Deep inside a pipette's frame, this part supports the blow-out spring and ends the plunger's travel. It enters from below through a Ø14.2 bore and goes into a 6 mm length of M14x1 thread, whose lower end is the datum; a step at 6 mm stops it. The spring, Ø11.5 outside and Ø9.7 inside, sits at 6 mm and pushes down with 10 to 13 N. A moving ring with a Ø8.6 foot must be stopped at 12 mm, under as much as 35 N from the thumb. A Ø4 rod slides through on the axis. The piston's head can rise to within 1 mm below the datum, so nothing may hang down, and the part has to be tightened from that side. 20,000 a year.

Loads are small and a steel rod runs through the middle, so moulded acetal will do, with slides for the thread and one core for the inside.

The threaded disc fills the 6 mm length and tightens against the frame's step, so its height doesn't depend on how hard it is screwed in. A post rises another 6 mm and stops the ring at 12 mm. It is Ø8.8 at the root and Ø8.6 at the top, which centres the spring and matches the ring's foot.

Nothing may hang below, so the drive is a sunk hexagon, 9.2 mm across flats and 4 mm deep, for a 9 mm key. That leaves a 2 mm floor. Under 35 N the post would have to shear through about 55 mm² of it, at 0.6 MPa.

The rod's bore is Ø4.3 at the top and opens a little downward, for the core's draft.

The model, in FreeCAD:

```python
"""Retainer."""

import math

import FreeCAD as App
import Part
from FreeCAD import Vector

PLAY = 0.15  # a side, where moulded pieces slide
ROOT = 0.4  # radius in moulded inside corners
RETAINER_THREAD = (14, 1, 6)
ROD_D = 4
GUIDE_D = 8.8
GUIDE_H = 6
KEY_AF = 9.2


def hexagon(across_flats, z):
    """A closed hexagon at height z, with a corner on +x."""
    radius = across_flats / 2 / math.cos(math.radians(30))
    points = [Vector(radius * math.cos(math.radians(60 * i)), radius * math.sin(math.radians(60 * i)), z)
              for i in range(6)]
    return Part.makePolygon(points + points[:1])


r, height, bore = RETAINER_THREAD[0] / 2, RETAINER_THREAD[2], ROD_D / 2 + PLAY

flange = Part.makeCylinder(r, height - 0.3)
bevel = Part.makeCone(r, r - 0.3, 0.3, Vector(0, 0, height - 0.3))
guide = Part.makeCone(GUIDE_D / 2, GUIDE_D / 2 - 0.1, GUIDE_H, Vector(0, 0, height))
retainer = flange.multiFuse([bevel, guide]).removeSplitter()

root = [e for e in retainer.Edges
        if isinstance(e.Curve, Part.Circle)
        and abs(e.Curve.Radius - GUIDE_D / 2) < 1e-4
        and abs(e.Curve.Center.z - height) < 1e-4]
retainer = retainer.makeFillet(ROOT, root)

retainer = retainer.cut(Part.makeCone(bore + 0.11, bore, height + GUIDE_H))

depth = height - 2
key = Part.makeLoft([
    hexagon(KEY_AF, 0),  # takes a 9 mm hexagon key
    hexagon(KEY_AF - 2 * depth * math.tan(math.radians(1)), depth)], True, True)
retainer = retainer.cut(key)

result = retainer
Part.show(result)
```
